This part closes the front of a stepper motor and carries it on the machine; from the mounting face, forward positive, it offers a NEMA 23 face (57 mm square, M5 holes on a 47.14 mm square, pilot 38.1 +0/−0.05 mm, 1.6 mm high) and passes an 8 mm shaft. It holds a 22 x 7 mm ball bearing from −1.6 to −8.6 mm, inner ring free, and seats at −10.5 mm on a stator with a 35 H6 bore, true to the bearing within 0.025 mm; the winding's octagonal insulator (18.5 to 25.7 mm to its flats) lies behind −4.25 mm, the rotor starts at −12 mm, and four M3 pan-head screws, 25.5 and 15.8 mm from the centre lines in pinwheel order, clamp the motor with their heads below the face. The bearing brings 93 N radially and 55 N forward, indoors, and 20,000 caps are needed a year.

The cap needs a complex inside and a few exact faces, 20,000 times a year. So it is die cast in A380, painted, and turned only where it fits something.

A spigot 1 mm high, 35 h6, enters the stator bore. It is cut in the same chucking as the H6 bearing pocket, which is how the two stay true within 0.025 mm. The spigot ends at −11.5 mm, 0.5 mm short of the rotor. A relief in the pocket's floor keeps the inner ring free.

Cored pockets, 5.5 mm deep, thin the hub so that it does not cast as one heavy lump. Four recesses in the pilot thin the metal over the bearing's outer ring from 3.2 to 2.3 mm.

The flange is 4.7 mm thick, and behind it the corners step in to clear the M5 hardware. The screw seats lie 2.8 mm deep, so 2.4 mm heads stay 0.4 mm under the face. The winding room's floor clears the insulator by 0.4 mm.

The model, in FreeCAD:

```python
"""Front cap."""

import FreeCAD as App
import Part
from FreeCAD import Vector
from math import atan2, cos, degrees, pi, radians, sin, sqrt, tan

FRAME = 57
FLANGE_T, FLANGE_R, FLANGE_EDGE = 4.7, 2.5, 0.3
MOUNT_PITCH, MOUNT_D, MOUNT_LEAD = 47.14, 5.1, 0.5
PILOT_D, PILOT_H, PILOT_LEAD = 38.08, 1.6, 0.6  # the pilot is 38.1 +0 -0.05
RECESS_R, RECESS_RIB, RECESS_DEPTH, RECESS_BLEND = (7.2, 16.8), 1.9, 0.9, 0.4
SHAFT_HOLE_D = 10
STEP, STEP_R, EDGE_R = 18.7, 5, 1.5
FRONT_CAP_L = 10.5
TIE_OUT, TIE_ALONG = 25.5, 15.8
TIE_SEAT = 2.8
TIE_NOTCH_R = 3.9
CORED_D, DRILLED_D = 3.2, 3.4  # screw holes in the castings are cored and then drilled
POLES = 8
BEARING_W = 7
FRONT_BEARING = -8.6
STOCK = 0.4  # left on the castings for turning
COIL_ROOM = 26.3
FRONT_WALL = 3.85
HUB_R, HUB_CORE_R, HUB_CORE_DEPTH, HUB_RIB = 18.25, (13.1, 15.7), 5.5, 2
SPIGOT_D, SPIGOT_H, SPIGOT_L = 34.99, 1, 1.3
FRONT_SPIGOT_LEAD = 0.1
POCKET_D, POCKET_LEAD, RING_ROOM_D, RING_ROOM_DEPTH = 22.01, 0.5, 17, 0.6  # the bearing pocket is H6
ROOT_R = 0.6


def turned(point, degrees):
    """A point (x, y, ...) turned about the origin."""
    x, y, *rest = point
    a = radians(degrees)
    return (x * cos(a) - y * sin(a), x * sin(a) + y * cos(a), *rest)


def quarters(*points):
    return [turned(p, 90 * k) for k in range(4) for p in points]


def both_sides(half):
    """An outline that is symmetric about its second axis, from its right half going up."""
    return half + [(-x, *rest) for x, *rest in reversed(half)]


TIE_HOLES = quarters((TIE_OUT, TIE_ALONG))


def outline(corners):
    """A counterclockwise profile through corners (x, y), or (x, y, radius) where they are rounded.

    It lists where each piece starts, with the centre of an arc or None for a line."""
    points = [Vector(c[0], c[1], 0) for c in corners]
    profile = []
    for k, corner in enumerate(corners):
        p = points[k]
        if len(corner) < 3:
            profile.append((p, None))
            continue
        radius = corner[2]
        back = (points[k - 1] - p).normalize()
        ahead = (points[(k + 1) % len(points)] - p).normalize()
        half = back.getAngle(ahead) / 2
        centre = p + (back + ahead).normalize() * (radius / sin(half))
        profile += [(p + back * (radius / tan(half)), centre), (p + ahead * (radius / tan(half)), None)]
    return profile


def inward(a, b, centre, at):
    """The direction into the profile at a point of its piece from a to b."""
    if centre is None:
        return Vector(a.y - b.y, b.x - a.x, 0).normalize()
    return ((centre - at) * (a - centre).cross(b - centre).z).normalize()


def shrunk(profile, distance):
    """The starts of the pieces after the profile is offset inward."""
    points = []
    for k, (p, centre) in enumerate(profile):
        before, before_centre = profile[k - 1]
        after = profile[(k + 1) % len(profile)][0]
        n1 = inward(before, p, before_centre, p)
        n2 = inward(p, after, centre, p)
        points.append(p + (n1 + n2) * (distance / (1 + n1.dot(n2))))
    return points


def piece(a, b, centre):
    """A line, or an arc of less than half a turn."""
    if centre is None:
        return Part.LineSegment(a, b).toShape()
    middle = centre + ((a - centre) + (b - centre)).normalize() * (a - centre).Length
    return Part.Arc(a, middle, b).toShape()


def drafted(profile, start, end, draft):
    """A prism from the height start to end that narrows by the draft angle."""
    low, high = Vector(0, 0, start), Vector(0, 0, end)
    narrow = shrunk(profile, abs(end - start) * tan(radians(draft)))
    walls, low_rim, high_rim = [], [], []
    for k, (a, centre) in enumerate(profile):
        following = (k + 1) % len(profile)
        b = profile[following][0]
        a0, b0 = a + low, b + low
        a1, b1 = narrow[k] + high, narrow[following] + high
        if centre is None:
            walls.append(Part.Face(Part.makePolygon([a0, b0, b1, a1, a0])))
            low_rim.append(piece(a0, b0, None))
            high_rim.append(piece(a1, b1, None))
        else:
            axis = (a - centre).cross(b - centre).normalize()
            angle = degrees((a - centre).getAngle(b - centre))
            walls.append(Part.LineSegment(a0, a1).toShape().revolve(centre, axis, angle))
            low_rim.append(piece(a0, b0, centre + low))
            high_rim.append(piece(a1, b1, centre + high))
    ends = [Part.Face(Part.Wire(rim)) for rim in (low_rim, high_rim)]
    return Part.makeSolid(Part.Shell(walls + ends))


def drafted_disc(d, start, end, draft):
    """A round prism from the height start to end that narrows by the draft angle."""
    height = abs(end - start)
    return Part.makeCone(d / 2, d / 2 - height * tan(radians(draft)), height,
                         Vector(0, 0, start), Vector(0, 0, 1 if end > start else -1))


def edges_at(shape, z):
    """The edges that lie at the height z."""
    return [e for e in shape.Edges if all(abs(v.Z - z) < 1e-4 for v in e.Vertexes)]


def cored(room, end):
    """A cored room with a rounded floor."""
    return room.makeFillet(ROOT_R, edges_at(room, end))


def roots(part):
    """The rims of all that is sunk into the pilot's face."""
    return [e for e in edges_at(part, PILOT_H) if e.Vertexes[0].Point.Length < RECESS_R[1] + 1]


def lathed(profile):
    """The solid that the corners (radius, z) sweep about z."""
    points = [Vector(r, 0, z) for r, z in profile]
    return Part.Face(Part.makePolygon(points + points[:1])).revolve(Vector(0, 0, 0), Vector(0, 0, 1), 360)


def box_corners(size, radius):
    return [(a * size[0] / 2, b * size[1] / 2, radius) for a, b in ((1, -1), (1, 1), (-1, 1), (-1, -1))]


def frame_corners():
    """The body's section: a square whose corners step in behind the mounting holes."""
    side = FRAME / 2
    return quarters((side, STEP, EDGE_R), (STEP, STEP, STEP_R), (STEP, side, EDGE_R))


def octagon(apothem, radius):
    return [turned((apothem, apothem * tan(pi / POLES), radius), k * 360 / POLES) for k in range(POLES)]


def sectors(radii, rib, corner):
    """Four ring sectors between ribs that lie on the diagonals."""
    inner, outer = radii
    side = rib / 2
    off = side + corner
    near = sqrt((inner + corner) ** 2 - off ** 2)
    far = sqrt((outer - corner) ** 2 - off ** 2)

    def spot(along, across, angle):
        return Vector(*turned((along, across, 0), angle))

    profiles = []
    for k in range(4):
        left, right = 90 * k + 45, 90 * k - 45
        far_left, near_left = spot(far, -off, left), spot(near, -off, left)
        far_right, near_right = spot(far, off, right), spot(near, off, right)
        profiles.append([
            (far_left * (outer / (outer - corner)), far_left),
            (spot(far, -side, left), None),
            (spot(near, -side, left), near_left),
            (near_left * (inner / (inner + corner)), Vector(0, 0, 0)),
            (near_right * (inner / (inner + corner)), near_right),
            (spot(near, side, right), None),
            (spot(far, side, right), far_right),
            (far_right * (outer / (outer - corner)), Vector(0, 0, 0)),
        ])
    return profiles


def screw_notch(at, radius):
    """A round-bottomed notch for a screw head, open to the nearest side."""
    way = 90 * round(atan2(at[1], at[0]) / (pi / 2))
    mouth = FRAME / 2 - TIE_OUT - 0.7
    half = [(radius, -radius, radius - 0.1), (radius, mouth, 1), (radius + 2, mouth + 2)]
    corners = [turned(c, way - 90) for c in both_sides(half)]
    return outline([(at[0] + x, at[1] + y, *rest) for x, y, *rest in corners])


def cap_inside(face, way, floor, pocket):
    """The room for the end turns round a cored bearing hub, as cast. way: 1 or -1, from the floor toward the stator."""
    end = face + way * SPIGOT_H
    room = drafted(outline(octagon(COIL_ROOM, 2)), face + way * STOCK, floor, 3.5)
    room = room.cut(drafted_disc(2 * HUB_R, floor, end, 3)).removeSplitter()
    room = room.makeFillet(0.5, edges_at(room, floor))
    core_floor = end - way * HUB_CORE_DEPTH
    cores = [cored(drafted(sector, end, core_floor, 4.1), core_floor) for sector in sectors(HUB_CORE_R, HUB_RIB, 0.9)]
    pocket_floor = pocket + way * STOCK
    return room, [*cores, cored(drafted_disc(POCKET_D - STOCK, end, pocket_floor, 2.5), pocket_floor)]


def cap_turning(face, way, pocket, lead):
    """What one chucking takes off: the stator face, the spigot and the bearing pocket."""
    end, spigot, bore = face + way * SPIGOT_H, SPIGOT_D / 2, POCKET_D / 2
    return [lathed([(HUB_R + 2, face), (FRAME, face), (FRAME, end), (HUB_R + 2, end)]),
            lathed([(spigot, end - way * SPIGOT_L), (HUB_R + 1, end - way * SPIGOT_L), (HUB_R + 1, end), (spigot - lead, end), (spigot, end - way * lead)]),
            lathed([(0, pocket), (bore, pocket), (bore, end - way * POCKET_LEAD), (bore + POCKET_LEAD, end), (0, end)])]


FRONT_POCKET = FRONT_BEARING + BEARING_W


def front_cap_casting():
    face = -FRONT_CAP_L
    room, cores = cap_inside(face, -1, -FRONT_WALL, FRONT_POCKET)
    recesses = [drafted(sector, PILOT_H, PILOT_H - RECESS_DEPTH, 20) for sector in sectors(RECESS_R, RECESS_RIB, 0.8)]
    mount = lathed([(0, -FLANGE_T), (MOUNT_D / 2, -FLANGE_T), (MOUNT_D / 2 + 0.15, -MOUNT_LEAD), (MOUNT_D / 2 + 0.15 + MOUNT_LEAD + STOCK, STOCK), (0, STOCK)])
    tie = lathed([(0, face - STOCK), (CORED_D / 2, face - STOCK), (CORED_D / 2 - 0.33, -FLANGE_T), (CORED_D / 2 - 0.2, -TIE_SEAT), (0, -TIE_SEAT)])
    part = drafted(outline(box_corners((FRAME, FRAME), FLANGE_R)), -FLANGE_T, STOCK, 2)
    part = part.makeChamfer(FLANGE_EDGE + STOCK, edges_at(part, STOCK))
    part = part.fuse(drafted(outline(frame_corners()), -FLANGE_T, face - STOCK, 2)).removeSplitter()
    part = part.fuse(drafted_disc(PILOT_D + 2 * STOCK, STOCK, PILOT_H, 5)).removeSplitter()
    part = part.fuse(drafted_disc(2 * HUB_R, -FRONT_WALL, face - SPIGOT_H, 3)).removeSplitter()
    part = part.cut([room, *cores, *recesses]).removeSplitter()
    part = part.cut(drafted_disc(RING_ROOM_D + 0.2, FRONT_POCKET - STOCK, FRONT_POCKET + RING_ROOM_DEPTH, 8)).removeSplitter()  # clears the inner ring
    part = part.cut(drafted_disc(SHAFT_HOLE_D + 0.2, PILOT_H, FRONT_POCKET + RING_ROOM_DEPTH, 5)).removeSplitter()
    part = part.makeFillet(RECESS_BLEND, roots(part))
    part = part.cut([drafted(screw_notch(at, TIE_NOTCH_R), STOCK, -TIE_SEAT, 5) for at in TIE_HOLES]).removeSplitter()
    part = part.cut([mount.translated(Vector(x, y, 0)) for x, y in quarters((MOUNT_PITCH / 2, MOUNT_PITCH / 2))])
    part = part.cut([tie.translated(Vector(x, y, 0)) for x, y in TIE_HOLES])
    return part.removeSplitter()


pilot = PILOT_D / 2
part = front_cap_casting()
part = part.cut(cap_turning(-FRONT_CAP_L, -1, FRONT_POCKET, FRONT_SPIGOT_LEAD)).removeSplitter()
part = part.cut(lathed([(pilot, 0), (FRAME, 0), (FRAME, PILOT_H), (pilot - PILOT_LEAD, PILOT_H), (pilot, PILOT_H - PILOT_LEAD)])).removeSplitter()  # NEMA 23 face and pilot
part = part.cut([Part.makeCylinder(DRILLED_D / 2, FRAME, Vector(x, y, -FRAME / 2)) for x, y in TIE_HOLES])

result = part.removeSplitter()
Part.show(result)
```
